- Outer skin and main structure of an air shower's left side cabinet.
- Datum: x outward from the chamber wall, y from mid-depth toward the entry, z from the plinth's top.
- The plinth below spans x 37 to 350, y ±500. The roof lies at z 1950.
- Inside, decks are welded in at z 0, 540, 1580 and 1950. A face frame closes the chamber side.
- A door frame stands in a recess at each end: flank at x 34, inner face at y ±439. M5 bolts run along x at y ±477, z 190, 690, 1240 and 1790. Weldments are true to about 1 mm.
- Entry end: two lamp blocks, 21.8 x 13.8, at x 165.5 and 221.5, z 1736.
- Exit end: main switch at x 193.5, z 1700, with a 22 mm neck and a 3 mm key reaching 12.7 mm above centre.
- Craning: 1230 N on crossbeams at y ±465.
- Wiped with isopropanol.
- 300 a year.

The shell has to be outer wall, end walls and the flanks of the door recesses at once. I wrap all of them from one sheet of 1.2 mm DC01, laser cut and folded four times over its full height. No corner needs a long weld that would pull it out of true. The blank is about 1.75 x 1.95 m and weighs some 32 kg. Stock sheet of this gauge ends at 1.5 m wide, so the blank doesn't fit it. It takes sheets of 1.8 x 2 m cut from wide coil, about 10 t a year, and a laser with a 2 m bed; both must be secured before the shell is made. It is powder coated after welding; the coat's resistance to isopropanol is to be tested.

Craning hardly loads it. A crossbeam puts half its 1230 N on a recess's flank, and 615 N on 57 x 1.2 mm beside a bolt hole is 9 MPa.

The last folds turn 63 mm back toward the middle at x 37. They form the recesses' flanks and take the door frames' bolts, with a 3 mm gap for shims. The bolt holes are 6.5 mm, so an M5 bolt can shift 0.75 mm each way.

The two windows are 23 x 15 mm and leave the lamp blocks 0.6 mm all round. The switch's hole is 22.3 mm, with a 3.2 mm keyway that stops the switch turning with its handle.

The model, in OpenSCAD:

```openscad
// Switch cabinet shell. The left one, with the main switch's keyed hole, IEC 60947-5-1.

$fn = 96;

SHEET = 1.2;  // cabinets, base, roof and wall panels
PLATE = 3;  // reach of the cuts for holes and windows, well past the sheet
UPRIGHT_R = 3;  // inside the cabinets' full-height folds
WIDE_5 = 6.5;  // M5 screw holes that take up the tolerances between weldments
WIDTH = 1500;
DEPTH = 1000;
HEIGHT = 2100;
CHAMBER = 800;  // wall to wall
PLINTH_H = 60;
ROOF_H = 90;
CEILING_Z = HEIGHT - ROOF_H;
FRAME_W = 868;
FRAME_DEEP = 76;
FRAME_PROUD = 15;
JOINT = 1;
SIDE_GAP = 3;
DOOR_Y = DEPTH / 2 + FRAME_PROUD;  // outer face of frame and leaf
FRAME_Y = DOOR_Y - FRAME_DEEP / 2;
// the frames' rebate in base and cabinets
NOTCH_X = FRAME_W / 2 + SIDE_GAP;
NOTCH_Y = DOOR_Y - FRAME_DEEP - JOINT;
FRAME_BOLT_ZS = [250, 750, 1300, 1850];
CABINET_W = (WIDTH - CHAMBER) / 2;
CABINET_H = CEILING_Z - PLINTH_H;
REBATE_X = NOTCH_X - CHAMBER / 2;
PLINTH_X = (REBATE_X + CABINET_W) / 2;
SIGN_X = PLINTH_X;
SIGN_Z = 1796;
SIGN_WINDOW = [23, 15];
SIGN_WINDOW_X = 28;
ESTOP_HOLE = 22.3;
SWITCH_Z = 1760;
SWITCH_KEYWAY = [3.2, 13];

eps = 0.1;

// Cabinet outline, drawn in by the outer bend radius and grown again by r.
module outline(r) {
    offset(r = r)
        offset(delta = -(UPRIGHT_R + SHEET))
            translate([REBATE_X, -DEPTH / 2])
                square([CABINET_W - REBATE_X, DEPTH]);
}

// Section of the folded sheet, open between the two lips.
module folded() {
    back = NOTCH_Y - SHEET;
    difference() {
        outline(UPRIGHT_R + SHEET);
        outline(UPRIGHT_R);
        translate([REBATE_X - eps, -back])
            square([SHEET + 2 * eps, 2 * back]);
    }
}

// Round holes through the lips, reaching depth to both sides of their outer face.
module holes(points, d, depth = PLATE) {
    translate([REBATE_X, 0, 0])
        rotate([90, 0, 90])
            linear_extrude(2 * depth, center = true)
                for (p = points) translate(p) circle(d = d);
}

// Oblong cut-outs, reaching depth to both sides of the plane at y.
module windows(points, size, r = 3, depth = PLATE, y = 0) {
    translate([0, y, 0])
        rotate([90, 0, 0])
            linear_extrude(2 * depth, center = true)
                for (p = points)
                    translate(p)
                        offset(r = r)
                            square([size[0] - 2 * r, size[1] - 2 * r], center = true);
}

module cabinet_shell() {
    difference() {
        linear_extrude(CABINET_H) folded();
        holes([for (s = [-1, 1], z = FRAME_BOLT_ZS) [s * FRAME_Y, z - PLINTH_H]], WIDE_5);
        windows([for (s = [-1, 1]) [SIGN_X + s * SIGN_WINDOW_X, SIGN_Z - PLINTH_H]],
                SIGN_WINDOW, r = 1, y = DEPTH / 2);
    }
}

// Main switch's hole with its keyway upwards.
module switch_hole() {
    translate([SIGN_X, -DEPTH / 2, SWITCH_Z - PLINTH_H])
        rotate([90, 0, 0])
            linear_extrude(2 * (SHEET + eps), center = true) {
                circle(d = ESTOP_HOLE);
                translate([-SWITCH_KEYWAY[0] / 2, 0])
                    square(SWITCH_KEYWAY);
            }
}

difference() {
    cabinet_shell();
    switch_hole();
}
```
